This gear drives a lifting rack, and its own hub is the bearing that carries it. The rack is module 1, 20° pressure angle, 10 wide, with its pitch line 10 mm from the shaft's axis.

Take the shaft's shoulder as zero. The shaft's seat is ⌀9.98 and 27.5 long, with a ⌀3 hole for a cross pin at 4.5; the pin is 16 long. An acetal block has a ⌀17 bearing bore from 7.6 to 17.9. Then comes the rack's channel, up to a steel cover at 28.1, with a ⌀23 pocket for the teeth. The gear must also keep the shaft from wandering endways.

The rack pushes with 75 N in use and 650 N if one side jams and stalls the motor, at up to 20 mm/s. Little lubrication. The machine uses two, so we need 200 a year. They sit at the two ends of one shaft line, facing opposite ways, and must hold their racks level.

The rack's pitch line fixes 20 teeth, and that number needs no undercut at 20°. I use C45, turned, hobbed and blackened. In a jam the tooth root sees about 650 / (10 × 1 × 0.32) = 203 MPa, which C45 bears unhardened.

The hub is 16.9 mm across and 18 mm long, with 0.1 mm of play in its bore. Its diameter stays below the teeth's root of 17.5 mm, so the hob can run out over it.

The toothed part is 10 mm wide, from 18 to 28. It has 0.1 mm to the block's floor and 0.1 mm to the cover, so its two end faces locate the shaft lengthwise without a separate collar.

The cross pin passes through the hub at 4.5 mm, outside the bearing, and its 16 mm length stays below the hub's surface. A tooth stands in line with the pin's hole, so the gear serves both ends of the shaft line and the racks stand level. The hole is drilled after hobbing, in a jig that holds the gear by its teeth; 1° off shifts a rack by 0.17 mm. Teeth are cut 0.08 mm thin for backlash.

The model, in build123d:

```python
"""Pinion. Its hub runs in the acetal block; the teeth's two ends locate the shaft. The shaft's shoulder is z = 0."""

import math
from build123d import *

MODULE = 1
PINION_TEETH = 20
BACKLASH = 0.08
PINION_R = MODULE * PINION_TEETH / 2
JOURNAL_D = 10
RACK_W = 10
HUB_BORE = 17
HUB_D = HUB_BORE - 0.1
HUB_L = 18
PINION_FACE = RACK_W
PIN_D = 3
PIN_AT = 4.5
Y = Vector(0, 1, 0)
UPRIGHT = (Align.CENTER, Align.CENTER, Align.MIN)


def facing(point, normal, x_dir=None):
    """A place whose z points along normal."""
    return Location(Plane(origin=point, z_dir=normal, x_dir=x_dir))


def pierce(points, normal, d, depth=3):
    with Locations(*[facing(p, normal) for p in points]):
        Hole(d / 2, depth)


def rims(part):
    """All edges of the two end faces."""
    ends = part.faces().filter_by(Plane.XY).sort_by(Axis.Z)
    return ends[0].edges() + ends[-1].edges()


TOOTH_PITCH, FLANK = math.pi * MODULE, math.radians(20)

base, root, tip = PINION_R * math.cos(FLANK), PINION_R - 1.25 * MODULE, PINION_R + MODULE
involute = lambda a: math.tan(a) - a
half = lambda r: (TOOTH_PITCH / 2 - BACKLASH) / (2 * PINION_R) + involute(FLANK) - involute(math.acos(min(base / r, 1)))
point = lambda r, side: (r * math.cos(half(r)), side * r * math.sin(half(r)))
radii = [base + (tip - base) * k / 5 for k in range(6)]
with BuildSketch() as tooth:
    with BuildLine():
        for side in (-1, 1):
            Polyline((0, 0), point(base, side))
            Spline([point(r, side) for r in radii])
        ThreePointArc(point(tip, -1), (tip, 0), point(tip, 1))
    make_face()
with BuildPart() as pinion:
    with BuildSketch(Plane.XY.offset(HUB_L)):
        Circle(root)
        with PolarLocations(0, PINION_TEETH):
            add(tooth.sketch)
    extrude(amount=PINION_FACE)
    Cylinder(HUB_D / 2, HUB_L, align=UPRIGHT)
    Hole(JOURNAL_D / 2, HUB_L + PINION_FACE)
    chamfer([e for e in rims(pinion).filter_by(GeomType.CIRCLE) if e.radius < HUB_BORE / 2], 0.4)
    pierce([(0, 0, PIN_AT)], Y, PIN_D, HUB_D)

result = pinion.part
```
